People work right beside this robot's wrist, so its bending part must be soft to bump into and leave no gap that catches a finger at any angle. Two identical halves cover it, one above and one below. Design one.

The datum is the wrist's centre: X forward, Y along the bending axis, Z up. The aluminium housing has a flat top at Z = 50, from X = -36 to 44 and Y = ±41, which you may tap. Its motor, 60 wide, sticks out behind to X = -82. The turning tool flange, 84 across, projects in front along X.

The wrist bends 110° up and down between two cheeks 88 apart. On each side of the housing a round flange, 98 across, stands about the bending axis and runs into the cheek. Behind it the forearm's covers, which reach up and down to Z = ±96, end flat at X = -94, and that end is hollowed to a radius of 104 about the bending axis.

It gets oil mist and daily knocks, and must come off with hand tools. That makes 600 pieces a year.

A drum about the bending axis looks the same at every angle, so the gap behind it never opens. Its radius is 100 and its width 84, which leaves 4 to the covers and 2 to each cheek.

Against the covers' flat end the 4 holds only up to Z = ±44. Beyond that lies a wedge, 66 wide at its mouth, and the bending drum can drag a finger down into it. No round guard closes it, so the designer of the forearm's covers is asked to bring the foam between the cheeks forward, to follow the drum at a radius of 104 up to Z = ±52, and beyond that to step it back to X = -104. The arm mustn't run beside people without that foam. A finger 24 thick then lies free in the corner beside the drum, and at full bend the flange stays 25 off the foam. The upper half then comes off with the wrist bent 90° down, the lower one with it bent up.

The half is moulded in self-skinning polyurethane foam. It needs no hard core, since it rests on the housing's flat top. Behind, it reaches down to the parting, where the two halves meet and close the drum round the motor. A hollow there leaves a 12 mm rear wall and 9 mm sides. In front it is cut to 88 round the flange.

Two M5 screws hold it, each through a 27 mm metal sleeve that takes the clamping force past the foam. Their heads lie about 13 mm below the skin. The drum's edges are rounded by 4.

The model, in FreeCAD, holds only the guard:

```python
"""Wrist guard."""

import FreeCAD as App
import Part
from FreeCAD import Vector

X, Y, Z = Vector(1, 0, 0), Vector(0, 1, 0), Vector(0, 0, 1)


def gripping(sleeve):
    """The hole in the foam that keeps a sleeve from dropping out."""
    return round(0.97 * sleeve[1], 1)


FOAM = 12
SEAM = 0.8
HEAD_ROOM = 11
GUARD_SLEEVE = (5.3, 7, 10.5, 27)
SLEEVE_FLANGE = 1
GUARD_R = 100
GUARD_WIDE = 42
GUARD_LIP = (75, 22)
GUARD_ROOM = (52, 33)  # round the housing's motor: where the guard's side walls begin behind the wrist's centre, and half the width between them
HOUSING_HIGH = 50
TOOL_COLLAR = 84
GUARD_SCREWS = [Vector(31, -20, HOUSING_HIGH), Vector(31, 20, HOUSING_HIGH)]


def guard_skin():
    skin = Part.makeCylinder(GUARD_R, 2 * GUARD_WIDE, Vector(0, -GUARD_WIDE, 0), Y)
    skin = skin.makeFillet(4, [e for e in skin.Edges if isinstance(e.Curve, Part.Circle)])
    for p in GUARD_SCREWS:
        # the bore runs 1 mm past both of its ends
        skin = skin.cut(Part.makeCylinder(gripping(GUARD_SLEEVE) / 2, GUARD_SLEEVE[3] - SLEEVE_FLANGE + 2, p - Z))
        skin = skin.cut(Part.makeCylinder(HEAD_ROOM / 2, 30, p + Z * (GUARD_SLEEVE[3] - SLEEVE_FLANGE)))
    return skin


def guard_region():
    """The upper half. The two halves meet behind the wrist, so that the drum is closed there however far the wrist bends; in front the flange parts them."""
    (lip, low), back = GUARD_LIP, -GUARD_ROOM[0]
    points = [(-150, SEAM / 2), (back, SEAM / 2), (back, HOUSING_HIGH), (lip, HOUSING_HIGH), (lip, low), (150, low), (150, 150), (-150, 150)]
    outline = Part.makePolygon([Vector(x, -90, z) for x, z in points + points[:1]])
    return Part.Face(outline).extrude(Vector(0, 180, 0))


def make_wrist_guard():
    guard = guard_skin().common(guard_region())

    collar = Part.makeCylinder((TOOL_COLLAR + 4) / 2, 60, Vector(60, 0, 0), X)
    collar.rotate(Vector(0, 0, 0), X, 180)  # keeps the seam below the guard

    room = Part.makeCylinder(GUARD_R - FOAM, 2 * GUARD_ROOM[1], Vector(0, -GUARD_ROOM[1], 0), Y)
    room = room.common(Part.makeBox(200, 200, HOUSING_HIGH, Vector(-200, -100, 0)))

    return guard.cut(collar).cut(room).removeSplitter()


result = make_wrist_guard()
Part.show(result)
```
